A beam across the top of a honey press, through which the screw pushes down on the comb. It is put in and taken out by hand for every batch.

- At rest it lies on a round rim, 252 mm in outside diameter.
- In use it is pushed up against two rod loops, 6 mm thick, centred 119 mm either side of the screw. Each is 57 mm wide inside, with its crown's underside 30.8 mm above the rim and 7 mm inside radii at the corners. About 8 mm of free lift is wanted.
- In the middle it holds a threaded bush, 27.8 mm in diameter and 19 high, which pushes upward with 4 kN (5.5 kN at worst). The 18 mm screw passes right through.
- Each end must reach at least 15 mm past its loop.
- Honey and washing water; no coating. Yearly: 3,000.

The middle is pushed up and the ends are held down, so the upper wall is in tension. The moment at 4 kN is 4,000 × 238 / 4 = 238 N m.

I take 304 box section, 55 x 22 x 3, made to order. It slides in the 57 mm loops with 2 mm of play and leaves the lift asked for. Its 4 mm corners seat in the loops' bends. The bush goes in from below through a 28 mm hole and bears under the upper wall, which needs only a 19 mm hole for the screw. With that hole taken out and the bush welded into the lower one, the upper wall averages about 105 MPa. The hole's edge peaks higher, at about 2.3 times that for a 19 mm hole in a 55 mm wall: 240 MPa, and the bush's push on the wall adds to it. At 5.5 kN the wall averages about 145 MPa and the edge passes 330 MPa. 304 yields at about 210 MPa, so the wall as a whole holds, but the hole's edge yields locally. The bar should be proof tested at 5.5 kN.

At 290 mm long, each end stands 23 mm past its loop, and a shift of 29 mm frees the other end. Sawing, two drilled holes in line and deburring are all the work.

The part in CadQuery (millimetres):

```python
"""Crossbar."""

import cadquery as cq

BAR_L = 290
BAR_H = 22
BAR_W, BAR_WALL, BAR_CORNER = 55, 3, 4
BAR_HOLE, SCREW_HOLE = 28, 19  # for the nut in the lower wall, for the screw in the upper one
ON_BASE = (True, True, False)

inside = (
    cq.Workplane("XY", origin=(0, 0, BAR_WALL))
    .box(BAR_L, BAR_W - 2 * BAR_WALL, BAR_H - 2 * BAR_WALL, centered=ON_BASE)
    .edges("|X")
    .fillet(BAR_CORNER - BAR_WALL)
)

bar = (
    cq.Workplane("XY")
    .box(BAR_L, BAR_W, BAR_H, centered=ON_BASE)
    .edges("|X")
    .fillet(BAR_CORNER)
    .cut(inside)
    .cut(cq.Workplane("XY").circle(SCREW_HOLE / 2).extrude(BAR_H))
    .cut(cq.Workplane("XY").circle(BAR_HOLE / 2).extrude(BAR_H / 2))
)

result = bar
```
